Design the right-hand landing flap for a 4 m flying boat. Datum is its pivot line, which lies below the wing; the flap swings 35° down about it. Stowed, the underside should lie 130 mm above the pivot, level with the wing's lower skin, which ends 30 mm aft. The wing's rear wall is 28 mm aft. The upper skin overhangs to 76 mm aft with its inner face 158 up. The trailing edge lines up with the aileron's, 170 mm aft. Along the span there is room from the centreline to the aileron at 1,369 mm. Two arms, 5 mm thick with tabs 35 long, centred 68 mm aft, hold it at 345.7 and 969.3 mm out. Air load is up to 80 N at 27 m/s. It gets soaked. Four a year.

A constant section over 1,363 mm suits a wooden moulding: I saw it to length from profiled cedar, which is light and takes glue and screws anywhere, and paint it against the water.

The underside is flat, so the blank lies steady for slotting. The nose is rounded and starts 37 mm aft, 9 mm clear of the rear wall. The top rises to about 24.5 mm thick just behind the overhanging skin, then falls straight to a trailing edge of 1.6 mm.

The longest overhang is 396 mm beyond the outer arm. With 80 N spread evenly, the moment there is about 4.6 N m. In the wood behind the slot that means some 1.9 MPa, far below what cedar stands.

Each arm gets a slot 5.3 wide and 40 long, right through, which leaves 0.15 mm of glue a side. The slot ends have 2.5 mm corners from the cutter, clear of the tab.

CAD program (CadQuery, mm):

```python
"""Flap starboard. Drawn stowed.

x runs outboard from the boat's centreline, y forward, z up; the pivot line lies at y = -340, z = 500.
"""

import cadquery as cq

FLAP_X = (2, 1365)
FLAP_SECTION = ((-384, 630), (-377, 637), (-380.5, 643), (-402, 652), (-435, 653.5), (-510, 631.6), (-510, 630))
FLAP_SLOT_Y = (-428, -388)
BRACKET_X = (352, 963)
BRACKET_T = 4
FITTING_T = 5
CUTTER_R = 2.5
ARM_GAP = 1.8  # a bush's flange and its end play lie between arm and bracket
FLAP_ARM_X = (BRACKET_X[0] - BRACKET_T / 2 - ARM_GAP - FITTING_T / 2, BRACKET_X[1] + BRACKET_T / 2 + ARM_GAP + FITTING_T / 2)


def flap_cuts():
    y0, y1 = FLAP_SLOT_Y
    return (
        cq.Workplane("XY")
        .pushPoints([(x, (y0 + y1) / 2) for x in FLAP_ARM_X])
        .rect(FITTING_T + 2 * 0.15, y1 - y0)
        .extrude(700)
        .edges("|Z")
        .fillet(CUTTER_R)
    )


p = FLAP_SECTION
flap = (
    cq.Workplane("YZ", origin=(FLAP_X[0], 0, 0))
    .moveTo(*p[0])
    .threePointArc(p[1], p[2])
    .threePointArc(p[3], p[4])
    .lineTo(*p[5])
    .lineTo(*p[6])
    .close()
    .extrude(FLAP_X[1] - FLAP_X[0])
    .cut(flap_cuts())
)

result = flap
```
